The motor electronics of an underwater scooter need a dry box that survives 30 m of sea water, or 0.3 MPa. Measure z aft from the inner face of its flat metal lid, x and y from the centre. The lid takes screws at x ±23.5, y ±33.2, and carries a 48 × 52 mm circuit board, 4.1 mm deep with its gap. A cable gland of 15 mm diameter enters each side at z 17, seating at x ±31.5, with screws 12.5 mm above and below. Behind, the box is screwed to a wall at z 46.2, at x ±17.7, y ±7. A spigot passes through this wall to z 59.8; a speed knob turns on its 31 mm diameter, held by a snap ring of 29.5 mm bore at z 57.9. Lamps on a 25 mm board inside the spigot must be visible from behind, through a slotted face 2.2 mm thick that is stuck on the spigot's end; this board's back lies at z 53.1, with screws at x ±9.4. A receiver board has its back at z 38.8 and its screws at x ±17.5, y 17.5. A 6.4 mm catch spring stands on top at y 29.7, z 28.5; the pressed catch must stop at y 36.3. Yearly need: 10,000.

The lamps must show and the wall must hold 0.3 MPa, so I choose clear polycarbonate, in a flame-retardant grade because power electronics sit inside. Injection moulding forms the box, spigot and ports as one piece, which leaves only the lid and the two glands to seal.

The room is 50 × 54 mm at the mouth with 10 mm corners, and the walls are 3 mm. A strip of side wall 42.6 mm long, held at flange and rear wall, sees 0.3 × 42.6²/(2 × 3²) = 30 MPa, about half of the material's yield. It still needs a proof test.

The lid's groove is 1.55 mm deep for a 2 mm O-ring, a squeeze of 22 per cent. Water presses the lid on, so its four screws mainly have to close the seal; gusseted bosses carry them. All screw holes are blind, so none opens a path for water. Windows for the gauge stand 2.2 mm proud of the spigot's end.

CAD program (build123d, mm):

```python
"""Housing. z runs aft as in the brief, but the lid's inner face lies at z = 48 here."""

import math
from build123d import *

WALL = 2.4  # the spigot's end
DRAFT = 1.0
LEAST_DRAFT = 0.7  # gussets
SIDES = (1, -1)  # the two signs of x or y
PILOT = {2.2: 1.75, 2.9: 2.3, 3.5: 2.8}  # cored holes for thread-forming screws
AXIS_Z = 47.7  # the spigot's height in the scooter; BAR_Z, the catch's, has the same datum
BAR_Y = (71, 82)
BAR_Z = (87, 100.1)
BAR_TRAVEL = 3
KNOB_FACE_Y = 110
LENS_T = 2.2
GAUGE_R = 7
KNOB_LEDGE_Y, KNOB_CLIP = 105.9, (33.9, 29.5, 0.8)  # retaining ring: outside, bore, thickness
PLATE, ROOM, ROOM_R, HOUSING_WALL, HOUSING_END = (45, 48), (25, 27), 10, 3, 93.6
FLANGE_OUT = 5.5
SEAL_OUT = 2.6
EARS = [(s * 23.5, t * 33.2) for s in SIDES for t in SIDES]
EAR_R = 4.8
FLANGE_T, EAR_BOSS_D, EAR_BOSS_H = 3.4, 7.4, 9
SPIGOT_R, SPIGOT_END, HOUSING_SCREWS = 15.5, KNOB_FACE_Y - LENS_T, [(s * 17.7, t * 7) for s in SIDES for t in SIDES]
CATCH_SEAT = (29.7, BAR_Z[0] - BAR_TRAVEL - AXIS_Z)  # floor and rim of the rail catch's spring seat
PORT_Y = 65
PORT_D = 15.2
PORT_FACE = 31.5
PORT_BOSS_D = 21.4
SEAL_SEAT_D, SEAL_SEAT_X = 17.4, PORT_FACE - 2.2
GLAND_EAR = 12.5
GLAND_EAR_D = 5.6
BOARD_T = 1.6
BOARD_GAP = 2.5
RECEIVER_AT = 85.2
RECEIVER_SCREW = (17.5, 17.5)
DISPLAY_AT = 99.5
DISPLAY_SCREW_X = 9.4
FLANK = Plane.YZ  # sketches in y, z that run along x
FRONT = Plane.XZ  # sketches in x, z that run along -y


def outline(points):
    """A face in XY through corners (x, y) or (x, y, radius)."""
    spots, arcs = [Vector(p[0], p[1]) for p in points], []
    for k, p in enumerate(points):
        here = spots[k]
        back, on = (spots[k - 1] - here).normalized(), (spots[(k + 1) % len(spots)] - here).normalized()
        radius, half = (p[2] if len(p) > 2 else 0), math.radians(back.get_angle(on)) / 2
        reach = radius / math.tan(half)
        arcs.append((here + back * reach, here + (back + on).normalized() * (radius / math.sin(half) - radius) if radius else None, here + on * reach))
    edges = []
    for (a, middle, b), (following, _, _) in zip(arcs, arcs[1:] + arcs[:1]):
        if middle is not None:
            edges.append(Edge.make_three_point_arc(a, middle, b))
        if (following - b).length > 1e-5:
            edges.append(Edge.make_line(b, following))
    face = Face(Wire(edges))
    return face if face.normal_at().Z > 0 else -face


def inset(points, by):
    """The same corners, with every side moved inward."""
    spots, moved = [Vector(p[0], p[1]) for p in points], []
    hand = math.copysign(1, sum(a.cross(b).Z for a, b in zip(spots, spots[1:] + spots[:1])))
    for k, p in enumerate(points):
        a, b = (spots[k] - spots[k - 1]).normalized(), (spots[(k + 1) % len(spots)] - spots[k]).normalized()
        shift = Vector(-a.Y - b.Y, a.X + b.X) * (hand * by / (1 + a.dot(b)))
        radius = p[2] if len(p) > 2 else 0
        moved.append((p[0] + shift.X, p[1] + shift.Y, radius and max(radius - by * math.copysign(1, hand * a.cross(b).Z), 0.2)))
    return moved


def box(x0, x1, y0, y1, radius=0):
    return [(x0, y0, radius), (x1, y0, radius), (x1, y1, radius), (x0, y1, radius)]


def centred(half_x, half_y, radius=0):
    return box(-half_x, half_x, -half_y, half_y, radius)


def both(half):
    """A whole outline from its half on +x."""
    return [*half, *[(-p[0], *p[1:]) for p in reversed(half) if p[0]]]


def slope(degrees):
    return math.tan(math.radians(degrees))


def prism(points, start, end, draft=0.0, on=Plane.XY):
    """An outline drawn from start to end along the plane's normal; it narrows toward end by the draft."""
    first = on.offset(start) * outline(points)
    if not draft:
        return Solid.extrude(first, on.z_dir * (end - start))
    last = on.offset(end) * outline(inset(points, abs(end - start) * slope(draft)))
    return Solid.make_loft([first.outer_wire(), last.outer_wire()], ruled=True)


def peg(d, start, end, draft=0.0, at=(0, 0), on=Plane.XY):
    """A round boss or core pin of diameter d at start, which narrows toward end by the draft."""
    foot = Plane(on.from_local_coords((*at, start)), x_dir=on.x_dir, z_dir=on.z_dir * math.copysign(1, end - start))
    length = abs(end - start)
    return Solid.make_cone(d / 2, d / 2 - length * slope(draft), length, foot) if draft else Solid.make_cylinder(d / 2, length, foot)


def turned(points):
    """A section (radius, z) turned about z."""
    return Solid.revolve(Plane.XZ * outline(points), 360, Axis.Z)


def pair(shape):
    """A feature and its mirror image across x = 0."""
    return [shape, shape.mirror(Plane.YZ)]


def cut(tools):
    add(tools, mode=Mode.SUBTRACT)


def gauge(grow, start, end):
    """The lit arc of the charge gauge and the speed lamp inside it."""
    arc = peg(2 * GAUGE_R + 1.6 + 2 * grow, start, end) - peg(2 * GAUGE_R - 1.6 - 2 * grow, start, end) - prism([(0, 1.5 * -grow), (-8, -10 - 1.5 * grow), (8, -10 - 1.5 * grow)], start, end)
    return [arc, prism(inset([(0, 4.4, 0.5), (2.6, -3, 1.5), (-2.6, -3, 1.5)], -grow), start, end)]


def room_outline(grow=0.0):
    return inset(centred(*ROOM, ROOM_R), -grow)


def port_bosses(grow=0.0):
    """A port's ring on +x, and a boss on each side of it for the gland's screws."""
    return [peg(d + 2 * grow, PORT_FACE + grow, ROOM[0] + 1, -DRAFT, (y, PORT_Y), FLANK) for d, y in ((PORT_BOSS_D, 0), (GLAND_EAR_D, GLAND_EAR), (GLAND_EAR_D, -GLAND_EAR))]


def port_holes():
    """The bore, the O-ring's seat with its lead-in, and two blind pilots."""
    at = (0, PORT_Y)
    bore = peg(PORT_D, ROOM[0] - 2, PORT_FACE, -0.5, at, FLANK) + peg(SEAL_SEAT_D, SEAL_SEAT_X, PORT_FACE, at=at, on=FLANK) + peg(SEAL_SEAT_D + 0.6, PORT_FACE, PORT_FACE - 0.7, 30, at, FLANK)
    return [bore, *(peg(PILOT[2.2], PORT_FACE, ROOM[0] + 1.4, 0.5, (s * GLAND_EAR, PORT_Y), FLANK) for s in SIDES)]


SEAT_PLANE = Plane((0, 0, sum(BAR_Y) / 2), x_dir=(1, 0, 0), z_dir=(0, 1, 0))  # the rail catch's spring, in the housing's frame


def ear_webs():
    """A gusset from each corner of the wall to its lid screw's boss."""
    corner, top = Vector(ROOM[0] - ROOM_R, ROOM[1] - ROOM_R), PLATE[1] + EAR_BOSS_H
    out, wall = Vector(*EARS[0]) - corner, ROOM_R + HOUSING_WALL - 1.5
    side = prism([(wall, PLATE[1] + 1), (out.length - 2, PLATE[1] + 1), (out.length - 2, top), (wall, top + 12)], -2, 2, on=FRONT)
    web = Pos(corner) * (side & prism(box(0, 30, -1.2, 1.2), PLATE[1], top + 12, LEAST_DRAFT)).rotate(Axis.Z, math.degrees(math.atan2(out.Y, out.X)))
    return [*pair(web), *pair(web.mirror(Plane.XZ))]


def clip_groove():
    _, bore, thick = KNOB_CLIP
    return turned(box(bore / 2, SPIGOT_R + 1, KNOB_LEDGE_Y - 0.15, KNOB_LEDGE_Y + thick))


def receiver_screws():
    return [(s * RECEIVER_SCREW[0], RECEIVER_SCREW[1]) for s in SIDES]


def plate_outline():
    """Of the lid and of the housing's flange: a screw stands at each corner."""
    side, (x, y) = ROOM[0] + FLANGE_OUT, (v + EAR_R for v in EARS[0])
    return both([(x - 0.5, -y, EAR_R), (side, -ROOM[1] + 7, 20), (side, ROOM[1] - 7, 20), (x - 0.5, y, EAR_R)])


mouth, floor = PLATE[1], HOUSING_END - HOUSING_WALL
board, display, bore, roof = PLATE[1] + BOARD_GAP + BOARD_T, DISPLAY_AT + BOARD_T, SPIGOT_R - 2.3, SPIGOT_END - WALL
spigot_room = turned([(0, floor), (bore, floor), (bore - 0.15, roof - 1.8), (bore - 1.95, roof), (0, roof)])  # bevelled behind the ring's groove
with BuildPart() as housing:
    add(prism(room_outline(HOUSING_WALL), mouth, HOUSING_END, DRAFT))
    fillet(housing.faces().sort_by(Axis.Z)[-1].edges(), 3)
    add([prism(plate_outline(), mouth, mouth + FLANGE_T, DRAFT), peg(2 * SPIGOT_R, HOUSING_END, SPIGOT_END, 0.55)])
    add([*(peg(EAR_BOSS_D, mouth, mouth + EAR_BOSS_H, DRAFT, at) for at in EARS), *ear_webs(), *(peg(5.6, HOUSING_END, HOUSING_END + 0.58, 3, at) for at in HOUSING_SCREWS), *gauge(0, SPIGOT_END, KNOB_FACE_Y),
         *(boss for one in port_bosses() for boss in pair(one)), peg(10, ROOM[1] + 1, CATCH_SEAT[1], DRAFT, on=SEAT_PLANE)])
    cut([prism(room_outline(), mouth, floor, DRAFT), spigot_room, peg(6.7, CATCH_SEAT[0], CATCH_SEAT[1], -DRAFT, on=SEAT_PLANE)])
    # bosses for the tail screws, the display and the receiver, ribs behind the main board
    add([*(peg(4.8, floor, RECEIVER_AT + BOARD_T, DRAFT, at) for at in receiver_screws()),
         *(peg(6.2, floor, floor - 5.5, DRAFT, at) for at in HOUSING_SCREWS), *pair(peg(4.8, SPIGOT_END - WALL, display, DRAFT, (DISPLAY_SCREW_X, 0))),
         *(prism(box(x - 0.6, x + 0.6, *sorted((s * (ROOM[1] - 2.5), s * (ROOM[1] + 1)))), board + 0.1, floor, -0.55) for x in (-8, 8) for s in SIDES)])
    cut([clip_groove(), *(peg(PILOT[2.2], RECEIVER_AT + BOARD_T, HOUSING_END - 1.3, 0.5, at) for at in receiver_screws())])
    cut([*(peg(PILOT[2.9], HOUSING_END + 1, floor - 3.7, 0.5, at) for at in HOUSING_SCREWS), *(peg(PILOT[2.9], mouth, mouth + 7.4, 0.5, at) for at in EARS),
         *pair(peg(PILOT[2.2], display, SPIGOT_END - 1.3, 0.5, (DISPLAY_SCREW_X, 0))), *(hole for one in port_holes() for hole in pair(one)),
         prism(room_outline(SEAL_OUT + 1.3), mouth, mouth + 1.55) - prism(room_outline(SEAL_OUT - 1.3), mouth, mouth + 1.55)])  # the lid seal's groove

result = housing.part
```
